- Job: keeps fingers off the live mains terminals of a car charger while its wiring bay is open. The installer removes it to connect the supply.
- Datum: x from the unit's middle line, y up, z out from the wall, in mm.
- It goes in through an opening spanning x ±81.8 and y 380.2 to 441.8, whose inner edge is at z 104.
- Mains occupies the side left of x 36; low voltage begins at x 41.
- The mains board's front face is at z 38 and its top edge at y 394. A fixed partition at x 37.5 ends at y 380.
- Two posts, 6.7 across, end at z 95.5, at (-73, 406) and (27, 424), with 2.5 holes.
- The bay's lid has ribs reaching down to z 99.5 at y 388 and 434; between them it is clear to z 114.5.
- Inside a sealed outdoor unit, up to about 60 °C. 50,000 a year.

The cover must fill the mains part of the opening and still pass through it. A plate of 120 x 60 mm leaves about 0.8 mm above and below.

- **Material:** PC V0, injection moulded, because it insulates and resists flame beside live terminals.
- **Plate:** 2.5 mm thick. It lies on the posts and ends at z 98, 1.5 mm under the lid's ribs.
- **Side wall:** at x 37.5 it runs 59.5 mm down to z 36, carrying on the line of the fixed partition. Draft thins it from 3 mm to about 1.8 mm.
- **Collars:** 7 mm deep round the posts, with 0.25 mm play on the diameter. They keep the cover in place when its two screws are out.
- **Grip rib:** 40 mm long and 12 mm high, between the lid's ribs, so that the cover can be pulled out of a narrow opening.

CAD program (build123d, mm):

```python
"""Terminal cover. Keeps fingers off the mains terminals while the bay is open."""

from math import radians, tan
from build123d import *

WALL = 3
DRAFT = 0.6
SLOPE = tan(radians(DRAFT))
SMALL = 2.9
LIP = 2
BAY_Y = 411
GUARD_X, GUARD_W, GUARD_H, GUARD_Z, GUARD_T, GUARD_COLLAR, GUARD_GRIP = -20.5, 120, 60, 95.5, 2.5, 7, 12
GUARD_SCREWS = [(-73, 406), (27, 424)]
PARTITION_X = 37.5
BOARD_Z = 36
UP = (Align.CENTER, Align.CENTER, Align.MIN)


def peg(spots, d, root, tip, mode=Mode.ADD):
    """Drafted pins or holes along z, d across at the tip."""
    radii = [d / 2 + abs(tip - root) * SLOPE, d / 2]
    with Locations(*[(x, y, min(root, tip)) for x, y in spots]):
        Cone(*(radii if root < tip else radii[::-1]), abs(tip - root), align=UP, mode=mode)


def bore(spots, d, z0, z1):
    with Locations(*[(x, y, min(z0, z1)) for x, y in spots]):
        Cylinder(d / 2, abs(z1 - z0), align=UP, mode=Mode.SUBTRACT)


def drafted(outline, root, tip, mode=Mode.ADD, draft=DRAFT):
    """The outline, laid at z = root and narrowing toward z = tip."""
    solid = Solid.extrude_taper(outline.face(), (0, 0, abs(tip - root)), draft)
    add((solid if tip > root else solid.mirror(Plane.XY)).moved(Pos(Z=root)), mode=mode)


def oblong(w, h, r, x=0, y=0):
    with BuildSketch() as s, Locations((x, y)):
        RectangleRounded(w, h, r)
    return s.sketch


with BuildPart() as p:
    extrude(oblong(GUARD_W, GUARD_H, 6, GUARD_X, BAY_Y).moved(Pos(Z=GUARD_Z)), GUARD_T)
    extrude(oblong(GUARD_W / 2, GUARD_H, 1, GUARD_X + GUARD_W / 4, BAY_Y).moved(Pos(Z=GUARD_Z)), GUARD_T)
    drafted(oblong(WALL, GUARD_H - 1, 1, PARTITION_X, BAY_Y), GUARD_Z, BOARD_Z)
    drafted(oblong(40, LIP, 0.5, GUARD_X, BAY_Y), GUARD_Z + GUARD_T, GUARD_Z + GUARD_T + GUARD_GRIP)
    peg(GUARD_SCREWS, 10.5, GUARD_Z, GUARD_Z - GUARD_COLLAR)  # collars keep it on its posts when the screws are out
    peg(GUARD_SCREWS, 2.3 * SMALL + 0.25, GUARD_Z - GUARD_COLLAR, GUARD_Z, Mode.SUBTRACT)
    bore(GUARD_SCREWS, SMALL + 0.3, GUARD_Z, GUARD_Z + GUARD_T)

result = p.part
```
